Please design the seal between a garden robot's battery bay and its door, 20,000 a year.

Measure from the centre of the bay's mouth. The mouth is 48 x 160 mm with 5 mm corner radii, in a flat plastic face. The door is flat too where the seal lies, and stops 2 mm below that face on six round bosses, 7 mm across, at 33.5 mm each side of the long centre line and at 0 and ±66 mm along it. Inside the seal, a rim on the door, 47 x 159 mm outside with 4.5 mm corners, stands 8 mm up into the mouth. The seal must stay inside those bosses and must not cover the mouth.

The door is held by six 3.5 mm screws in plastic, so the seal may not push hard. It sees wet grass, mud and water jets from below (IP45). The owner takes the door off to change the battery, and the seal should stay on the door when that happens.

A soft seal suits a plastic door with screws 66 mm apart; a solid rubber one would bow it between them. I take closed-cell EPDM foam, which doesn't soak up water, 3 mm thick. In the 2 mm gap it is squeezed by a third.

The ring follows the mouth exactly and is 5 mm wide all round, so its outside is 58 x 170 mm with 10 mm corners. The bosses begin 30 mm from the centre line and the foam ends at 29 mm, which leaves 1 mm. The door's rim is nearer, 0.5 mm inside the ring all round, so it guides the ring as it is stuck down and keeps it off the bosses.

It is flat, so a steel-rule die cuts it from sheet in one stroke, with no mould to pay for. The sheet has an adhesive back, which keeps the ring on the door.

CAD program (FreeCAD, mm):

```python
"""Hatch gasket. The centre of the bay's mouth is at x = -51, y = 0; its long side runs along Y."""

import FreeCAD as App
import Part
from FreeCAD import Vector


def oblong(x0, x1, y0, y1, radius, height):
    box = Part.makeBox(x1 - x0, y1 - y0, height, Vector(x0, y0, 0))
    corners = [e for e in box.Edges if e.BoundBox.ZLength > height / 2]
    return box.makeFillet(radius, corners)


BAY = (-75, -27, -80, 80)
BAY_CORNER = 5
GASKET = (3, 5)


def make_hatch_gasket():
    height, width = GASKET
    x0, x1, y0, y1 = BAY
    outer = oblong(x0 - width, x1 + width, y0 - width, y1 + width, BAY_CORNER + width, height)
    return outer.cut(oblong(*BAY, BAY_CORNER, height))


result = make_hatch_gasket()
Part.show(result)
```
